We want to mount a flat camera bracket end-on to a robot's tool flange, and need the piece between them. The flange face is the datum. It has a 25 mm H7 bore, free to 6 mm deep, four M6 threads 13 mm deep on a 40 mm circle at 45°, and a 6 mm dowel hole 20 mm from the centre, midway between two threads. The flange itself is 50 mm across.

The bracket is a 16 mm thick bar, 66 mm wide at its end. It points straight out from the flange's centre, with its width at right angles to the line from the centre to the dowel hole. Its end face has two M6 threads, 16 mm deep, 22 mm either side of the centre along its width.

Bracket and camera weigh 2.6 kg. A hard wrist move can load the joint with 43 N m across the bar's thickness. The camera must come back to the same place after removal. Shop air with dust and oil mist. 1,500 a year.

Two sets of screws have to share a small disc, so they go in from opposite sides. Two M6 screws pass from the flange side into the bracket, their heads sunk in 11 mm counterbores, 6.5 deep. The flange then covers most of each head. Four more come from the front, through 6.6 mm holes, into the flange. Their centres lie 14.1 mm off the bar's middle plane, so the 10 mm heads clear its 8 mm half thickness by 1.1 mm.

The disc is 66 mm across, as wide as the bracket, and 12 mm thick, which leaves 5.5 mm under the sunk heads. With about 9 kN in each screw, the 16 mm joint opens only at 18 kN × 16 / 6 = 48 N m, just above the 43 asked.

A spigot of 24.94 mm, 4 mm long, and a reamed 6 mm dowel hole, 7 deep, bring the camera back to its place, provided that the bracket is always fitted in the same way. The spigot has 0.06 to 0.08 mm of play in the H7 bore, which, left to chance, would let the disc turn about the dowel by up to 0.08 / 20 = 4 mrad, or 4 mm at a point a metre off. A closer spigot is no cure. The dowel holes of flange and disc are each placed within a 0.03 mm circle, so they can lie 0.03 mm apart, and a 25 g6 spigot, with as little as 0.007 mm of play, might not go in; at its loosest it would still let the disc turn by 2 mrad. So the spigot stays loose, and its play is taken up in the fitting: every time, the first included, the bracket is turned clockwise by hand, seen from the front, until the spigot bears on the bore, and is held there while the four screws are tightened. That leaves only the play of an m6 dowel in the flange's H7 hole, 0.008 mm at most, or 0.008 / 20 = 0.4 mrad. The program carries a note of this way of fitting. All of it is turned from 6061 bar and then drilled, which keeps the wrist's load low.

CAD program (CadQuery, mm):

```python
"""Sensor adapter. z points from the flange to the bracket, and the flange's face lies at z = 95, not at 0. The dowel hole is on +y."""

from math import radians, tan
import cadquery as cq

CLEAR = {6: 6.6}  # clearance holes
EDGE = 0.5  # the lead-in on every corner that stands out

FLANGE_X = 95
FIT = 0.03  # the spigot's clearance in the flange's bore, on each side
# At every fitting, turn the bracket clockwise, seen from the front, until the spigot bears on the bore, and hold it there while the four flange screws are tightened
SPIGOT_R = 25 / 2 - FIT
ADAPTER_R = 66 / 2
START, END = FLANGE_X - 4, FLANGE_X + 12

# The turned piece, as (radius, z)
adapter = (
    cq.Workplane("XZ")
    .polyline([
        (0, START),
        (SPIGOT_R - EDGE, START),
        (SPIGOT_R, START + EDGE),
        (SPIGOT_R, FLANGE_X),
        (ADAPTER_R - EDGE, FLANGE_X),
        (ADAPTER_R, FLANGE_X + EDGE),
        (ADAPTER_R, END - EDGE),
        (ADAPTER_R - EDGE, END),
        (0, END),
    ])
    .close()
    .revolve(360, (0, 0), (0, 1))
)

# Flange screws
adapter = (
    adapter.copyWorkplane(cq.Workplane("XY", origin=(0, 0, END)))
    .polarArray(40 / 2, 45, 360, 4)
    .hole(CLEAR[6])
)

# Bracket screws, counterbored from the flange's side
flange_side = cq.Plane(origin=(0, 0, FLANGE_X), xDir=(1, 0, 0), normal=(0, 0, -1))
adapter = (
    adapter.copyWorkplane(cq.Workplane(flange_side))
    .pushPoints([(-22, 0), (22, 0)])
    .cboreHole(CLEAR[6], 11, 6.5)
)

# Reamed dowel hole, with the drilled core beyond it
DOWEL_R, DOWEL_DEPTH = 6 / 2, 7
core = DOWEL_R - 0.1
dowel = (
    cq.Workplane("XZ", origin=(0, 20, FLANGE_X))
    .polyline([
        (0, -0.5),
        (DOWEL_R, -0.5),
        (DOWEL_R, DOWEL_DEPTH),
        (core, DOWEL_DEPTH),
        (core, DOWEL_DEPTH + 1),
        (0, DOWEL_DEPTH + 1 + core * tan(radians(20))),
    ])
    .close()
    .revolve(360, (0, 0), (0, 1))
)

result = adapter.cut(dowel)
```
